The power electronics in a spraying drone's tail need a removable splash guard that stands up to sun, farm chemicals and rinsing. Take the drone's midline, its centre with y rearward, and the top of the tail's deck as datum. Deck and floor plates end at y 418, are ±134 mm wide behind y 322 and wider before it, and reach 48 mm down. Between them, on each side, two motor leads 6.3 mm thick run forward along x ±134, so they stand out 3.2 mm past the plates' edges. Screws of 4.2 mm come up through the deck at (±115, 334) and (±124, 409). A battery socket's back face stands at y 320. From it four leads, 9.5 mm thick, run rearward within ±35 mm, centred 11 mm above the deck, before turning down. The guard carries no load but handling. One is fitted to each drone, 400 a year.

Sun and spray point to ASA, which keeps its colour outdoors and needs no paint. I mould it as one open box with a 2.5 mm wall. Bent sheet would leave seams at the corners, where water gets in.

The box is 282 mm wide and about 101 mm long. Its roof is 38 mm above the deck in front and slopes from y 356 down to about 16 mm at the back, and its skirt hangs 50 mm below, past the floor plate, so water drips off clear of the electronics. The walls lean about 1.4 degrees to leave the mould, and the outer edges have a 9 mm radius.

Four 8 mm bosses come down to the deck and take the screws from below, so the roof has no holes. The front wall stops 1 mm above the deck to let the plates through. A 76 mm notch there, 21 mm high, passes the four leads. The notches' edges lean 3 degrees, so the mould's halves can shut on each other without a slide.

The part in CadQuery (millimetres):

```python
"""Tail cover. x and y are the brief's; z is measured from the ground, and the deck's top is at z = 410."""

import math

import cadquery as cq

ARM_Z = 386
SIDES = (-1, 1)
PILOT = {3.5: 2.8, 4.2: 3.3}  # pilot holes of thread-forming screws
SHUT_OFF = 3
TUBE_H = 40
PLATE_T = 4
DECK_Z = ARM_Z + TUBE_H / 2
DECK_TOP = DECK_Z + PLATE_T
COVER_WALL, COVER_Z, COVER_R = 2.5, 360, 9
TAIL_TOP = 448
TAIL_BOSSES = ((115, 334), (124, 409))
BOSS_D = 8
TAIL_FRONT = 323
TAIL = (((141, 0, COVER_Z), (40, 0, 1)), ((0, TAIL_FRONT, COVER_Z), (0, -40, 1)), ((0, 424, COVER_Z), (0, 40, 1)), ((0, 0, TAIL_TOP), (0, 0, 1)),
        ((0, 422, 426), (0, 22, 66)), ((0, 0, 300), (0, 0, -1)))
LEAD_NOTCH = (76, 431)


def both_sides(points):
    return [(side * x, y) for side in SIDES for x, y in points]


def faceted(facets, radius, wall=0):
    """A block bounded by facets, its edges rounded; with wall, the room inside it."""
    facets = [*facets, *(((-p[0], p[1], p[2]), (-n[0], n[1], n[2])) for p, n in facets if n[0])]
    core = cq.Workplane().box(2000, 2000, 2000)
    for at, normal in facets:
        beyond = cq.Workplane(cq.Plane(origin=at, normal=normal)).workplane(offset=-radius).rect(5000, 5000).extrude(3000)
        core = core.cut(beyond)
    return core.shell(radius - wall).union(core)


def notch(x0, x1, y0, y1, top):
    """An opening in a cover's wall, open to the rim and drafted."""
    width, depth, height = abs(x1 - x0), abs(y1 - y0), top + 5 - COVER_Z
    draft = height * math.tan(math.radians(SHUT_OFF))
    return (
        cq.Workplane("XY", origin=((x0 + x1) / 2, (y0 + y1) / 2, top))
        .rect(width, depth)
        .workplane(offset=-height)
        .rect(width + 2 * draft, depth + 2 * draft)
        .loft(ruled=True)
    )


def tail_body(wall=0):
    above_rim = cq.Workplane("XY", origin=(0, 0, COVER_Z)).box(1000, 1000, 200, centered=(True, True, False))
    return faceted(TAIL, COVER_R, wall).intersect(above_rim)


def tail_notches():
    return [notch(-150, 150, 300, TAIL_FRONT + 11, DECK_TOP + 1), notch(-LEAD_NOTCH[0] / 2, LEAD_NOTCH[0] / 2, 300, TAIL_FRONT + 8, LEAD_NOTCH[1])]


outside = tail_body()
room = tail_body(COVER_WALL)

pilot = cq.Solid.makeCone(PILOT[4.2] / 2 + 0.05, PILOT[4.2] / 2 - 0.3, 38)
post = cq.Workplane(obj=cq.Solid.makeCone(BOSS_D / 2, BOSS_D / 2 + 0.5, 50)).cut(cq.Workplane(obj=pilot)).val()
posts = (
    cq.Workplane("XY", origin=(0, 0, DECK_TOP))
    .pushPoints(both_sides(TAIL_BOSSES))
    .eachpoint(lambda loc: post.moved(loc), useLocalCoordinates=True)
)

shell = outside.cut(room.cut(posts))
for opening in tail_notches():
    shell = shell.cut(opening.cut(posts))

result = shell
```
